A fuse block needs a guard that stops tools dropped on its top, shows the fuses, and comes off by hand with 10 to 50 N. Taking the centre of the base's top face as datum, it fits over corner lips measuring 108.4 × 79.4 mm outside, and clears stud tips 27 mm high; 36 mm is the height limit. The base has two 18 × 3.5 mm slots at x 11.5, y ±36.5, through a 2.5 mm deck, with 1.1 mm of free room under each outer edge. Its left edge carries an eye for a tether or seal, flush with the top face, with a 4 mm hole at x −60, y −27.5; the guard needs one to match. Cables to 70 mm² leave over both long edges at x −38.8 and −12.3. Cables to 16 mm² leave over the right edge at y ±9 and ±27, and over both long edges at x 44. The rear (+y) exits and both at x 44 are often unused. The fuses, centred at x −38.8, −12.3 and 29, give off about 27 W. V-0 is required; 20,000 a year.

Seeing the fuses calls for a clear plastic, and tongues that flex call for a tough one: polycarbonate, V-0, injection moulded with a 1.8 mm wall and 3° of draft. At 31 mm high the roof clears the studs by 2.2 mm. The walls fit round the lips with 0.3 mm of play.

Each long wall steps inward over its slot and runs down into it as a 12 mm tongue, freed by two slits 11 mm high. Its barb catches 0.67 mm under the deck. Bending strain is about 1.5 × 1.8 × 0.67 / 13.9² = 0.9%, which polycarbonate stands repeatedly. The barbs face outward, so two mould halves form them without slides. At a friction of 0.2 I estimate a pull of 85 N straight up, which is too much, and about 40 N with one long edge lifted first; friction changes it a lot, so it must be tested.

Arches of 22 × 26 and 13 × 18 mm pass the cables. Over the four spare exits a 1.4 mm panel stays until the installer cuts it out. Vents 1.5 mm wide in the roof let heat out and stop all but thin blades.

CAD program (build123d, mm):

```python
"""Cover. The cover, with z = 0 at its rim, which stands on the deck."""

from collections import namedtuple
from math import radians, tan
from build123d import *

MEGA_SPAN, MEGA_COLUMNS = 50.8, (-38.8, -12.3)
MIDI_SPAN, MIDI_X, MIDI_PITCH = 30, 29, 18
MIDI_ROWS = [(row - 1.5) * MIDI_PITCH for row in range(4)]
BUS_X, BUS_Y = MIDI_X - MIDI_SPAN / 2, MEGA_SPAN / 2
LENGTH = 111
WIDTH = 82
CORNER = 4
DRAFT = 1
WALL = 2.5
ROOT_R = 0.6
Trough = namedtuple("Trough", "width depth radius reach")
WIDE, NARROW = Trough(21, 5, 18, 6.5), Trough(13, 3.6, 8.5, 4.5)
TAB_X = 11.5
SHUT_OFF = 3
SLOT_L, SLOT_W, SLOT_Y = 18, 3.5, 36.5
EYE_D = 8.5
EYE_HOLE = 4
EYE_REACH = 4.5
EYE_Y = -27.5
EYE_BLEND = 3
LIP_R = 2.7
BUS_WIDE = 18
BUS_EDGE = 6  # the busbar under the cover ends this far in front of the foremost M5 stud
BUS_FRONT = MIDI_ROWS[0] - BUS_EDGE
BUS_REAR = BUS_Y + BUS_WIDE / 2
COVER_H = 31
COVER_WALL = 1.8
COVER_PLAY = 0.3
COVER_R = 2.5
ARCHES, PANEL_T = {WIDE: (22, 26), NARROW: (13, 18)}, 1.4  # width and height, for lugs to 70 and 16 mm2
VENT_L, VENT_W, VENT_PITCH, VENTS = 14, 1.5, 5, 7
BRACE_T, BRACE_H = 1.6, 7
LATCH_W, LATCH_SLIT, LATCH_ROOT, LATCH_DOWN = 12, 2, 11, 6
BARB, BARB_LAND, BARB_ANGLE, LEAD_ANGLE = 0.8, 0.5, 65, 25
LATCH_Y = SLOT_Y + SLOT_W / 2 - COVER_PLAY
FROM_EDGE = (Align.CENTER, Align.MIN)


def front_and_rear(x):
    """Places on the base's two long edges, with y pointing outward."""
    return [Location((x, -WIDTH / 2, 0), (0, 0, 180)), Location((x, WIDTH / 2, 0))]


TABS = front_and_rear(TAB_X)  # on the long edges, in line with the base's two slots
TROUGHS = [*[(WIDE, place) for x in MEGA_COLUMNS for place in front_and_rear(x)],
           *[(NARROW, place) for place in front_and_rear(BUS_X + MIDI_SPAN)],
           *[(NARROW, Location((LENGTH / 2, y, 0), (0, 0, -90))) for y in MIDI_ROWS]]
SPARE_TROUGHS = [(size, place) for size, place in TROUGHS if place.position.Y > BUS_REAR or size == NARROW and place.position.Y < BUS_FRONT]


def tether_eye():
    """The outline of the eye, which blends into the left wall."""
    root = -LENGTH / 2 + ROOT_R
    with BuildSketch() as eye:
        with Locations((-LENGTH / 2, EYE_Y)):
            SlotCenterToCenter(2 * EYE_REACH, EYE_D)
        with Locations((root, EYE_Y)):
            Rectangle(EYE_D, 2 * EYE_D, align=(Align.MIN, Align.CENTER))
        fillet(eye.vertices().sort_by_distance((root, EYE_Y))[:2], EYE_BLEND)
    return eye.sketch


def cover_body(wall=0):
    """The cover's outside, or with a wall the room in it. It fits over the corner lips, and a bay brings each long wall over its slot."""
    grow = LIP_R + COVER_PLAY + COVER_WALL - wall - CORNER
    with BuildPart() as body:
        with BuildSketch():
            RectangleRounded(LENGTH + 2 * grow, WIDTH + 2 * grow, CORNER + grow)
            with Locations(TABS), Locations((0, LATCH_Y - wall - WIDTH / 2)):
                Rectangle(SLOT_L + 2 * wall, SLOT_L, align=FROM_EDGE, mode=Mode.SUBTRACT)
        extrude(amount=COVER_H - wall, taper=SHUT_OFF)
        fillet(body.edges().group_by(Axis.Z)[-1], COVER_R - wall)
    return body.part


def arch(size):
    """The opening over a cable trough."""
    width, height = ARCHES[size]
    with BuildPart() as opening:
        with BuildSketch(Plane.XZ) as outline:
            Trapezoid(width, height, 90 - SHUT_OFF, align=FROM_EDGE)
            fillet(outline.vertices().group_by(Axis.Y)[-1], 0.4 * width)
        extrude(amount=CORNER, both=True)
    return opening.part


def latch():
    """The end of a latch's tongue, below the cover's rim, with its barb outward; y = 0 at the base's edge."""
    lean, face = tan(radians(SHUT_OFF)), LATCH_Y - WIDTH / 2
    root, crest = face + WALL * lean, -WALL - BARB * tan(radians(90 - BARB_ANGLE))
    tip = root + BARB - (LATCH_DOWN + crest - BARB_LAND) * tan(radians(LEAD_ANGLE))
    with BuildPart() as tongue:
        with BuildSketch(Plane.YZ):
            Polygon((face - COVER_WALL, 0), (face - COVER_WALL + LATCH_DOWN * lean, -LATCH_DOWN), (tip, -LATCH_DOWN),
                    (root + BARB, crest - BARB_LAND), (root + BARB, crest), (root, -WALL), (face, 0), align=None)
        extrude(amount=LATCH_W / 2, both=True)
        with BuildSketch():
            Rectangle(LATCH_W, SLOT_L)
        add(extrude(amount=LATCH_DOWN, taper=SHUT_OFF, mode=Mode.PRIVATE).mirror(Plane.XY), mode=Mode.INTERSECT)
    return tongue.part


with BuildPart() as cover:
    add(cover_body())
    with BuildSketch(Plane.XY.offset(COVER_WALL)):  # lies on the base's eye, for a tether or seal
        add(tether_eye())
    extrude(amount=-COVER_WALL, taper=-DRAFT)
    with Locations((-LENGTH / 2 - EYE_REACH, EYE_Y)):
        Hole(EYE_HOLE / 2)
    add(cover_body(COVER_WALL), mode=Mode.SUBTRACT)
    with BuildSketch(Plane.XY.offset(COVER_H - COVER_WALL - BRACE_H)), Locations((TAB_X, 0)), GridLocations(SLOT_L + BRACE_T, 0, 2, 1):
        Rectangle(BRACE_T - 2 * BRACE_H * tan(radians(DRAFT)), 2 * (LATCH_Y - COVER_R))  # braces under the roof back the latches
    extrude(amount=BRACE_H + COVER_WALL / 2, taper=-DRAFT)
    for size, place in TROUGHS:  # over a spare trough a thin panel is left, which the installer cuts out
        opening = place * arch(size)
        add(opening & cover_body(PANEL_T) if (size, place) in SPARE_TROUGHS else opening, mode=Mode.SUBTRACT)
    with BuildSketch(Plane.XY.offset(COVER_H - COVER_WALL)), Locations([(x, 0) for x in (*MEGA_COLUMNS, MIDI_X)]):
        with GridLocations(0, VENT_PITCH, 1, VENTS):  # vents over the fuses' bodies
            SlotOverall(VENT_L, VENT_W)
    extrude(amount=COVER_WALL, taper=SHUT_OFF, mode=Mode.SUBTRACT)
    with BuildSketch(), Locations((TAB_X, 0)), GridLocations(LATCH_W + LATCH_SLIT, 2 * LATCH_Y, 2, 2):  # slits free the tongues
        Rectangle(LATCH_SLIT, 2 * SLOT_W)
    extrude(amount=LATCH_ROOT, taper=DRAFT, mode=Mode.SUBTRACT)
    add([place * latch() for place in TABS])

result = cover.part
```
